- Stepped gear in a hand-sized robot's drive. It must turn at a third of the motor's speed and drive the next gear at a quarter of its own.
- It runs loose on a steel pin 2 mm across. Datum: pin axis, z = 0 on the boss below it.
- Above it, another gear's face is at z = 5.2.
- Motor pinion: acetal, module 0.5, 20 degrees, 9 teeth, shift +0.4, 9 mm away, from z = -0.8 to 4.5.
- Driven gear: acetal, same module, 36 teeth, shift -0.4, 11.25 mm away on the opposite side, from z = 2.6 to 4.6.
- Round that gear's axis a boss 6.8 across rises to z = 2.4.
- 4,000 rpm, 0.007 N m at stall, greased.
- 2,000 a year.

The ratios and centres give the teeth: 27 against the pinion's 9, and 9 against the 36. Both mates are acetal, so I mould this gear in PA6. Unlike plastics wear each other less.

The shifts mirror the mates' shifts: -0.4 on the 27 and +0.4 on the 9, so both centre distances stay standard. The plus shift also thickens the small gear's roots.

The whole gear is 4.8 long in a 5.2 space. The large wheel's face is 1.8. It ends 0.6 below the 36-tooth gear, which it overlaps in plan, and its 14.3 tip circle passes the neighbouring boss by 0.7. The small gear is 3 long and covers the full 2 mm face of its mate. At stall its teeth carry 0.007 / 0.00225 = 3.1 N, or about 10 MPa at a form factor of 0.3.

The bore is 2.1, for 0.1 play on the pin. That leaves 0.7 of wall under the small gear's roots.

The part in CadQuery (millimetres):

```python
"""First gear. Its underside is z = 0 here, and z = 0.2 from the boss when the end play is shared equally."""

from math import acos, cos, pi, radians, sin, tan
import cadquery as cq

LEAD_IN = 0.3
MODULE, PRESSURE_ANGLE, BACKLASH, ROOT_ROUND = 0.5, 20, 0.12, 0.15
FIRST_TEETH = (27, 9)
SHIFTS = {9: 0.4, 27: -0.4, 36: -0.4, 15: 0.2, 30: -0.2}  # by number of teeth; each mesh sums to nought
ADDENDA = {9: 0.85, 15: 1, 27: 1.2, 30: 1.2, 36: 1.2}  # in modules; with all play taken up every mesh keeps a contact ratio over 1.1
DEDENDA = {9: 1.35, 15: 1.35, 27: 1.25, 30: 1.25, 36: 1.25}
FIRST_Z = 3
THIRD_Z = 8
FIRST_FACE_W = 1.8
END_PLAY = 0.2
PIN_D = 2
PIN_PLAY = 0.1


def gear_outline(teeth):
    """Involute teeth, the first on +x; each flank is radial below the base circle."""
    shift, angle = SHIFTS[teeth], radians(PRESSURE_ANGLE)
    pitch_r = MODULE * teeth / 2
    base_r, root_r = pitch_r * cos(angle), pitch_r - MODULE * (DEDENDA[teeth] - shift)
    tip_r = pitch_r + MODULE * (ADDENDA[teeth] + shift)
    thickness = MODULE * (radians(90) + 2 * shift * tan(angle)) - BACKLASH / 2

    def point(r, side, tooth):
        roll = acos(min(base_r / r, 1))
        half = thickness / (2 * pitch_r) + tan(angle) - angle - tan(roll) + roll
        turn = 2 * pi * tooth / teeth + side * half
        return r * cos(turn), r * sin(turn)

    middle_r, foot_r = (base_r + tip_r) / 2, min(root_r + ROOT_ROUND, base_r - 0.05)
    outline = cq.Workplane("XY").moveTo(*point(foot_r, -1, 0))
    for k in range(teeth):
        outline = (
            outline.lineTo(*point(base_r, -1, k))
            .threePointArc(point(middle_r, -1, k), point(tip_r, -1, k))
            .threePointArc(point(tip_r, 0, k), point(tip_r, 1, k))
            .threePointArc(point(middle_r, 1, k), point(base_r, 1, k))
            .lineTo(*point(foot_r, 1, k))
            .threePointArc(point(root_r, 0, k + 0.5), point(foot_r, -1, k + 1))
        )
    return outline.close()


teeth = FIRST_TEETH
face_width = FIRST_FACE_W
length = THIRD_Z - END_PLAY - FIRST_Z
bore = PIN_D + PIN_PLAY

wheel = gear_outline(teeth[0]).extrude(face_width)
pinion = gear_outline(teeth[1]).extrude(length - face_width).translate((0, 0, face_width))

result = (
    wheel.union(pinion)
    .cut(cq.Workplane("XY").circle(bore / 2).extrude(length))
    .faces("<Z")
    .edges(cq.selectors.NearestToPointSelector((0, 0, 0)))
    .chamfer(LEAD_IN)
)
```
